This is the cup that a below-elbow arm prosthesis wears against the skin. Datum: x along the forearm toward the hand, 0 at the hand's mounting face; y toward the palm, z toward the index side.

1. The limb (y by z) is about 62 x 56 mm at x = -175, 52 x 51 at -140 and 46 x 46 at -120, and ends near -96. Every wearer differs; 20 a year.
2. It stays on by suction, under 59 N of pull, in sweat.
3. An outer socket holds it by three M4 screws at x = -165. They point at z = -19, turned 108°, -45° and -135° about x from +z, with seats 33.4, 31.5 and 32.3 mm out; the third leans 4° toward the hand. Their 11 mm bosses must pass as the cup slides in toward the hand.
4. Two soft-cased electrodes, 27 x 18 x 9.5 mm with a 1.5 mm flange, touch the skin at x = -122, z = -15, one on each side.
5. A one-way valve plugs into an 8 mm hole at x = -110. Its axis passes through y = 0, z = -14, turned -22° about x from +z, where the outer socket has an 11 mm hole for it.

Each limb is different, so I print the cup in PETG and need no mould. The wall is 3 mm. Printed walls leak, so 0.1 mm of clear two-part lacquer seals it for suction and skin contact.

Every opening has to stay tight. The screw inserts sit in blind holes 4.2 mm deep, with at least 1 mm of plastic left under them. Each electrode goes in from the limb side: its flange lies in a recess against a ledge at least 1.5 mm thick, and the window is 0.25 mm tight all round on the soft case. The valve has a boss 13 mm across, which gives its plug 4.5 mm of hole to seal in.

A flat 13 mm wide at each insert runs 20 mm toward the hand, so the outer socket's bosses pass during fitting. The rim's inner edge is rounded to 1 mm, and the lower edges of both side wings are thickened outward by 2.5 mm, so no sharp edge of the rim presses on the arm. Inside the cup, the electrodes' frames stand up to 1.5 mm proud of the limb face, and the three insert bosses about 2.4 mm. Left sharp, their edges would press into the skin, so the outer edges of frames and bosses are rounded to 1 mm as well. Along their long sides the electrodes' recesses are cut into the limb face itself, and their mouths are printed sharp there, as is the valve hole's. I round these by hand with a scraper and abrasive paper before the lacquer goes on: the recesses' long edges to 1 mm, which takes only about 0.2 mm off these blunt corners, and the valve hole's mouth to 0.2 mm, which still leaves its plug the 4.5 mm. At their short ends the recesses open through the frames, where the outer rounding leaves a rim only 0.3 mm wide, so I round its inner edge to 0.2 mm as well.

The model, in build123d:

```python
"""Inner socket."""

import functools
import math
from bisect import bisect
from itertools import accumulate
from build123d import *

def polar(r, angle, about=(0, 0)):
    return about[0] + r * math.cos(math.radians(angle)), about[1] + r * math.sin(math.radians(angle))


def heading(a, b):
    return math.degrees(math.atan2(b[1] - a[1], b[0] - a[0]))


def point(frame, x=0, y=0, z=0):
    return tuple((frame * Pos(x, y, z)).position)


def way(frame, x=0, y=0, z=1):
    return tuple((Vector(point(frame, x, y, z)) - frame.position).normalized())


FINGER_Z = {"index": 47, "middle": 24, "ring": 2, "little": -15}
HUMP_WIDTH = 6
LINER_ROWS = (
    (-190, 12, 34, -52, 9, -21.5, 2, 2),
    (-175, 12, 34, -51.4, 10.4, -20.5, 2, 2),
    (-162, 8, 34, -50, 11, -19.5, 2, 2),
    (-140, 3, 29, -46, 11.5, -17, 2, 2),
    (-120, 0, 26, -41, 11, -15, 2.2, 2.2),
    (-106, 0, 23.5, -36, 9, -14, 2.2, 2.2),
    (-97, 0, 16.5, -28.5, 3, -13, 2, 2),
    (-93, 0, 9, -22, -4, -13, 2, 2),
)
LINER_WALL = 3
LINER_RIM = [(-167, -56), (-177, -39), (-185, -27), (-187, -8), (-184, 14)]  # x, z: it stands out of the socket at both sides
LINER_LIP, LINER_LIP_T = ((-185.5, -26, 2.5), (-176.5, -39.5, 2.5)), 2.5  # x, z, radius: the wings' lower edges are thickened outward
RIM_INSERT_R = 33.4
RIM_SCREWS = [Pos(-165, 0, -19) * Rot(angle, 0, 0) * Pos(0, 0, z + RIM_INSERT_R) * Rot(0, lean, 0) * Pos(0, 0, -RIM_INSERT_R)
              for angle, z, lean in ((108, 0, 0), (-45, -1.9, 0), (-135, -1.1, 4))]
VALVE, VALVE_D, VALVE_Z = Pos(-110, 0, -14) * Rot(-22, 0, 0), 8, (22, 26.5, 36)  # the inner socket is airtight and holds on the limb by suction
ELECTRODES = [Pos(-122, 0, -15) * Rot(side * 90, 0, 0) * Pos(0, 0, 21.3) * Rot(0, 8, 0) for side in (1, -1)]
ELECTRODE, ELECTRODE_FLANGE, FLANGE_Z, ELECTRODE_SQUEEZE = (27, 18, 9.5), 1.5, (0.5, 1.5), 0.25
SKIN_R = 1  # rounds the outer edges of what stands proud of the limb face; the mouths of recesses and valve hole are rounded by hand


def rounded(corners):
    """A polygon of (x, y, radius) corners."""
    spots, edges, ends = [Vector(x, y) for x, y, _ in corners], [], []
    for k, p in enumerate(spots):
        a, b, r = (spots[k - 1] - p).normalized(), (spots[(k + 1) % len(spots)] - p).normalized(), corners[k][2]
        half = math.radians(a.get_angle(b)) / 2
        ends.append((p + a * (r / math.tan(half)), p + b * (r / math.tan(half))))
        if r:
            edges.append(Edge.make_three_point_arc(ends[k][0], p + (a + b).normalized() * (r / math.sin(half) - r), ends[k][1]))
    edges += [Edge.make_line(ends[k - 1][1], e[0]) for k, e in enumerate(ends) if (ends[k - 1][1] - e[0]).length > 1e-6]
    return Face(Wire(edges))


def oblong(x0, x1, y0, y1, r=0):
    return rounded([(x0, y0, r), (x1, y0, r), (x1, y1, r), (x0, y1, r)])


def centred(length, width, r=0):
    return oblong(-length / 2, length / 2, -width / 2, width / 2, r)


def disc(d, at=(0, 0)):
    return Pos(*at) * Face(Wire.make_circle(d / 2))


def belt(*wheels):
    """The outline of a belt laid anticlockwise round (x, y, radius) wheels; one of negative radius presses it in."""
    runs, edges = [], []
    for a, b in zip(wheels, wheels[1:] + wheels[:1]):
        angle = heading(a, b) - math.degrees(math.acos((a[2] - b[2]) / math.dist(a[:2], b[:2])))
        runs.append((polar(a[2], angle, a), polar(b[2], angle, b), angle))
    for k, wheel in enumerate(wheels):
        wrap = (runs[k][2] - runs[k - 1][2]) % math.copysign(360, wheel[2])
        edges += [Edge.make_three_point_arc(runs[k - 1][1], polar(wheel[2], runs[k][2] - wrap / 2, wheel), runs[k][0]), Edge.make_line(*runs[k][:2])]
    return Face(Wire(edges))


def pad(face, z0, z1, at=Pos(), mode=Mode.ADD):
    """Extrudes an outline from z0 to z1 of the frame at."""
    return extrude(at * Pos(0, 0, z0) * face, amount=z1 - z0, dir=way(at), mode=mode)


def pocket(face, z0, z1, at=Pos()):
    return pad(face, z0, z1, at, Mode.SUBTRACT)


def spin(outline, at=Pos(), mode=Mode.ADD):
    """Revolves an outline of (radius, z, corner's radius) about z of the frame at."""
    return revolve(at * ACROSS_Y * rounded(outline), Axis(at.position, way(at)), mode=mode)


ACROSS_Y = Plane.XZ.location


def even(rows, count):
    """Rows at even steps, on curves that pass through the given ones and never overshoot them."""
    steps = [math.hypot(b[0] - a[0], b[3] - a[3]) for a, b in zip(rows, rows[1:])]
    rates = [[(v - u) / h for u, v in zip(a, b)] for a, b, h in zip(rows, rows[1:], steps)]
    slopes = [rates[0], *([2 * p * q / (p + q) if p * q > 0 else 0 for p, q in zip(a, b)] for a, b in zip(rates, rates[1:])), rates[-1]]
    starts, out = [0, *accumulate(steps)], []
    for s in (starts[-1] * i / (count - 1) for i in range(count)):
        k = min(bisect(starts, s), len(steps)) - 1
        t, h = (s - starts[k]) / steps[k], steps[k]
        out.append([(1 + 2 * t) * (1 - t) ** 2 * a + t * (1 - t) ** 2 * h * p + t * t * (3 - 2 * t) * b + t * t * (t - 1) * h * q for a, b, p, q in zip(rows[k], rows[k + 1], slopes[k], slopes[k + 1])])
    return out


def quarter(a, b, n, count):
    """Evenly spaced points of a superellipse from (a, 0) to (0, b)."""
    turns = [(math.cos(k * math.pi / 240), math.sin(k * math.pi / 240)) for k in range(121)]
    fine = [complex(a * c, b * s) / (abs(c) ** n + s**n) ** (1 / n) for c, s in turns]
    run = [0, *accumulate(abs(q - p) for p, q in zip(fine, fine[1:]))]
    spots = [(min(bisect(run, s := run[-1] * k / count), 120) - 1, s) for k in range(count + 1)]
    return [fine[i] + (fine[i + 1] - fine[i]) * (s - run[i]) / (run[i + 1] - run[i]) for i, s in spots]


def ring(count, x, lean, y0, y1, z0, z1, y, z, back_low, back_high, palm_high, palm_low, hump):
    """Points round one section, starting on the palm side."""
    spots = (quarter(y1 - y, z1 - z, palm_high, count)[:-1] + quarter(y0 - y, z1 - z, back_high, count)[:0:-1]
             + quarter(y0 - y, z0 - z, back_low, count)[:-1] + quarter(y1 - y, z0 - z, palm_low, count)[:0:-1])
    swell = lambda p: hump * max(p.real / (y0 - y), 0) ** 2 * sum(math.exp(-(((z + p.imag - f) / HUMP_WIDTH) ** 2)) for f in FINGER_Z.values())
    up = Vector(-math.sin(math.radians(lean)), 0, math.cos(math.radians(lean)))
    return [Vector(x, y + p.real - swell(p), z) + up * p.imag for p in spots]


def inside(rings, wall):
    """The same sections, a wall's thickness further in; a wall that changes is given for each."""
    out, walls = [], wall if isinstance(wall, tuple) else (wall,)
    for k, spots in enumerate(rings):
        before, after, n, wall = rings[max(k - 1, 0)], rings[min(k + 1, len(rings) - 1)], len(spots), walls[min(k, len(walls) - 1)]
        normal = (spots[n // 3] - spots[0]).cross(spots[2 * n // 3] - spots[0]).normalized()
        ways = [normal.cross(spots[(i + 1) % n] - spots[i - 1]).normalized() for i in range(n)]
        out.append([p + w * (wall * min(math.hypot(1, (b - a).dot(w) / (b - a).dot(normal)), 2)) for p, w, a, b in zip(spots, ways, before, after)])
    return out


def lofted(rings):
    return Solid.make_loft([Wire([Edge.make_spline(spots, periodic=True, parameters=list(range(len(spots) + 1)))]) for spots in rings])


@functools.cache
def arm_body(rows, wall=0):
    rings = [ring(8, x, lean, -w, w, z0, z1, 0, z, below, above, above, below, 0) for x, lean, w, z0, z1, z, above, below in even(rows, 3 * len(rows))]
    return lofted(inside(rings, wall))


def electrode_outline(more=0):
    return centred(ELECTRODE[0] + 2 * more, ELECTRODE[1] + 2 * more, 3 + more)


with BuildPart() as room:
    add(arm_body(LINER_ROWS, LINER_WALL))
    split(bisect_by=Plane.YZ.offset(LINER_ROWS[-1][0] - LINER_WALL), keep=Keep.BOTTOM)
with BuildPart() as electrode_frame:
    pad(electrode_outline(ELECTRODE_FLANGE + 1.6), FLANGE_Z[0], LINER_WALL)
    fillet(electrode_frame.edges().group_by(Axis.Z)[0], SKIN_R)
with BuildPart() as liner:
    add(arm_body(LINER_ROWS, -LINER_LIP_T))
    pad(belt(*LINER_LIP), -50, 50, ACROSS_Y, Mode.INTERSECT)
    add(arm_body(LINER_ROWS))
    add(room.part, mode=Mode.SUBTRACT)
    with BuildSketch(Plane.XZ):
        with BuildLine():
            Spline(LINER_RIM)
            Polyline(LINER_RIM[-1], (-220, LINER_RIM[-1][1]), (-220, LINER_RIM[0][1]), LINER_RIM[0])
        make_face()
    extrude(amount=50, both=True, mode=Mode.SUBTRACT)
    limb_face = liner.faces().sort_by(SortBy.AREA)[-2]
    fillet(limb_face.edges().filter_by(lambda edge: edge.bounding_box().max.X < LINER_RIM[0][0]), LINER_WALL / 3)
    for at in ELECTRODES:
        add(at * electrode_frame.part)
        pocket(electrode_outline(ELECTRODE_FLANGE + 0.3), -3, FLANGE_Z[1], at)
        pocket(electrode_outline(-ELECTRODE_SQUEEZE), 0, ELECTRODE[2], at)
    for at in RIM_SCREWS:
        spin([(0, RIM_INSERT_R - 5.2, 0), (3, RIM_INSERT_R - 5.2, SKIN_R), (8.5, RIM_INSERT_R - 2.2, 0), (0, RIM_INSERT_R - 1, 0)], at)
        pocket(oblong(-6, 20, -6.5, 6.5), RIM_INSERT_R - 0.05, 40, at)
        pocket(disc(5), RIM_INSERT_R - 4.2, 40, at)
    pad(disc(VALVE_D + 5), VALVE_Z[0], VALVE_Z[1], VALVE)
    pocket(disc(VALVE_D), 15, VALVE_Z[1], VALVE)

result = liner.part
```
